Three range sensors sit on top of a small indoor robot, one looking ahead and one to each side. They need a common holder on the deck.

Datum: midway between two M4 threads in the deck, which are 132 mm apart across the robot. Each sensor is 25 mm wide, 21 mm high and 13 mm deep, weighs about 5 g, and has ears with holes for M2 screws 30 mm apart at mid-height. Its cable leaves at the top. The sensors must see over a rim that stands 4 mm above the deck, 50 mm ahead.

A service hatch begins 18.5 mm behind the datum and must lift out with the holder in place. Nothing limits it sideways. The only loads are stray hands and cable tugs. Red, to match the trim; 200 robots a year.

Three directions from one datum are easiest to keep in one piece, so this is a 3 mm base with three upright walls, printed in red PETG. It prints flat on its base without supports, and a mould wouldn't pay at this volume.

The side walls stand 88 mm apart outside and 24 mm high. The front wall stands 34 mm ahead on a nose 39 mm wide. Each has two 2.4 mm holes, 30 mm apart and 14.5 mm up. That holds the sensors' lower edges 4 mm above the deck, 1 mm clear of the base, and their middles well above the rim.

The sensors sit outside the walls, with their nuts inside. The base reaches 18 mm back, so the hatch clears it. The nose reaches 45 mm ahead and shields the front sensor from below. Rounded feet, 18 mm wide, carry the M4 holes out to ±66 mm, where a key still gets past the side sensors.

The part in build123d (millimetres):

```python
"""Sensor bracket. Holds one sensor looking ahead and one to each side."""

import math
from build123d import *

CLEAR = {2: 2.4, 3: 3.4, 4: 4.5, 5: 5.5, 6: 6.6, 8: 9}  # clearance holes
SENSOR_EARS = 30
SENSOR_Z = 14.5
BRACKET_W = 88
BRACKET_L = 36
BRACKET_T = 3
BRACKET_H = 24
FOOT_SCREW, FOOT_W = 66, 18
NOSE_W, NOSE_H, NOSE_L, NOSE_WALL = 39, 20, 45, 34  # reach of the nose and of its wall from the bracket's middle


def both(points):
    """The points and their mirror images across the middle."""
    return [(s * x, y) for s in (1, -1) for x, y in points]


def ring(diameter, count, start, centre=(0, 0)):
    angles = [math.radians(start + 360 * k / count) for k in range(count)]
    return [(centre[0] + diameter / 2 * math.cos(a), centre[1] + diameter / 2 * math.sin(a)) for a in angles]


def circles(points, diameter, mode=Mode.SUBTRACT):
    """Holes in the sketch that is being drawn."""
    with Locations(*points):
        Circle(diameter / 2, mode=mode)


with BuildPart() as bracket:
    with BuildSketch():
        Rectangle(BRACKET_W, BRACKET_L)
        SlotCenterToCenter(2 * FOOT_SCREW, FOOT_W)
        RectangleRounded(NOSE_W, NOSE_L, 2, align=(Align.CENTER, Align.MAX))
        circles(both([(FOOT_SCREW, 0)]), CLEAR[4])
    extrude(amount=BRACKET_T)
    sides = [(Plane.YZ.offset(x), BRACKET_L, BRACKET_H) for x in (BRACKET_W / 2, BRACKET_T - BRACKET_W / 2)]
    for wall, width, height in [*sides, (Plane.XZ.offset(NOSE_WALL), NOSE_W, NOSE_H)]:
        with BuildSketch(wall) as face:
            Rectangle(width, height, align=(Align.CENTER, Align.MIN))
            fillet(face.vertices().group_by(Axis.Y)[-1], 2)
            circles(ring(SENSOR_EARS, 2, 0, (0, SENSOR_Z)), CLEAR[2])
        extrude(amount=-BRACKET_T)

result = bracket.part
```
